- Carries the output's angle through a robot joint to an encoder at the rear, and shields a 5 mm wire bundle from the turning gears.
- Datum: the floor of a recess in the output, 26 mm across and 2.0 mm deep, with three M2 threads on a 21 mm circle. Distances run to the rear.
- In the floor, a 15 mm bore holds a ball bearing, with a spacer up to the datum. The tube must keep these in. A 1 mm O-ring lies in a chamfer round the bore.
- Two gears with 8 mm bores turn around the tube, at up to 3,200 rpm, as far as 33.9.
- Encoder holder: a 7.01 mm clamping bore, pushed on from the rear. It needs a stop at 34.7 and a seat to 46.5.
- A rubber lip for a 7 mm shaft runs at about 48; the cover's wall is at 49.3.
- Splashed at both ends.
- 1,500 a year.

Between the bundle and the gears' 8 mm bores there are 1.5 mm a side. The tube takes a 6 mm bore and 7.5 mm outside, which leaves a 0.75 mm wall and 0.25 mm of air.

A flange 1.8 mm thick is turned in one piece with it. It centres in the recess with 0.02 mm of play, keeps the spacer and bearing in, closes the O-ring's groove and stays 0.2 mm below the output's face. Its three screws are countersunk.

At 34.7 the outside steps down to 6.99 mm. That step is the encoder holder's stop, so its position comes from turning alone.

The lip would wear bare aluminium, so the tube is hard anodised, with the holder's seat and the flange's rim masked: a coat of 30 µm adds 0.03 mm to a diameter, more than the flange's play. The seal land is turned to 6.96 mm, so that the holder still slides over it once coated. The bore is drilled first, and the outside is turned about it on the tailstock, because so thin a tube would bend away from the tool.

CAD program (build123d, mm):

```python
"""Centre tube. z counts from the actuator's rear face toward the output; the brief's datum is at z = 50.5."""

import math
from build123d import *

GEAR_PLAY = 0.02  # off the diameter of a spigot that must centre closely
SMALL_EDGE, EDGE = 0.15, 0.2
LEAD_IN = 0.3
CLEARANCE = {1.6: 1.8, 2: 2.2, 2.5: 2.9, 3: 3.4}
SINK = {2: 3.8, 3: 6.7}  # countersinks: M2 for small heads, M3 for ISO 10642
PASSAGE_D = 6
CAP_SCREWS = (21, 3, 60)  # M2
COVER_HUB_Z = 3.5
HOLDER_Z = (4, 11, 15.8)
TUBE_SEAL = (7, 11, 2)
CAP_D, CAP_Z = 26, (50.5, 52.3)  # the flange of the centre tube
TUBE_D, TUBE_START_Z = 7.5, 1.7


def corners(section):
    """The corners of a closed section, with its chamfers cut."""
    points = []
    for before, here, after in zip([section[-1], *section], section, [*section[1:], section[0]]):
        if len(here) == 2:
            points.append(here)
            continue
        for other in (before, after):
            share = here[2] / math.dist(here[:2], other[:2])
            points.append(tuple(a + share * (b - a) for a, b in zip(here[:2], other)))
    return points


def turned(section):
    with BuildPart() as body:
        with BuildSketch(Plane.XZ):
            Polygon(*corners(section), align=None)
        revolve(axis=Axis.Z)
    return body.part


def angles(circle):
    """Even steps round a hole circle; a fourth number sets the last hole so far out of step."""
    _, count, first, skew = (*circle, 0)[:4]
    return [first + k * 360 / count + skew * (k == count - 1) for k in range(count)]


def places(circle, z, rear=False):
    """The places round a hole circle on the face at z; on a rear face they look toward -z."""
    return [Rot(0, 0, a) * Pos(circle[0] / 2, 0, z) * Rot(180 if rear else 0, 0, 0) for a in angles(circle)]


def bore_tool(*steps):
    """What a hole takes away under its face: (diameter, depth) from the mouth down."""
    return turned([(0, 0), *((d / 2, -depth) for d, depth in steps), (0, -steps[-1][1])])


def sunk_hole(thread, depth, sink=None):
    sink, d = sink or SINK[thread], CLEARANCE[thread]
    return bore_tool((sink, 0), (d, (sink - d) / 2), (d, depth))


TUBE_END_D = TUBE_SEAL[0] - 0.01  # g6, bare under the encoder holder
SEAL_LAND_D = TUBE_SEAL[0] - 0.04  # before hard anodising; the holder slides over the coat
TUBE_SECTION = [
    (PASSAGE_D / 2, TUBE_START_Z, SMALL_EDGE), (SEAL_LAND_D / 2, TUBE_START_Z, EDGE), (SEAL_LAND_D / 2, COVER_HUB_Z), (TUBE_END_D / 2, HOLDER_Z[0]),
    (TUBE_END_D / 2, HOLDER_Z[2]), (TUBE_D / 2, HOLDER_Z[2]), (TUBE_D / 2, CAP_Z[0] - LEAD_IN), (TUBE_D / 2 + LEAD_IN, CAP_Z[0]),
    ((CAP_D - GEAR_PLAY) / 2, CAP_Z[0], LEAD_IN), ((CAP_D - GEAR_PLAY) / 2, CAP_Z[1], EDGE), (PASSAGE_D / 2, CAP_Z[1], LEAD_IN),
]  # fmt: skip

with BuildPart() as tube:
    add(turned(TUBE_SECTION))
    with Locations(places(CAP_SCREWS, CAP_Z[1])):
        add(sunk_hole(2, CAP_Z[1] - CAP_Z[0]), mode=Mode.SUBTRACT)

result = tube.part
```
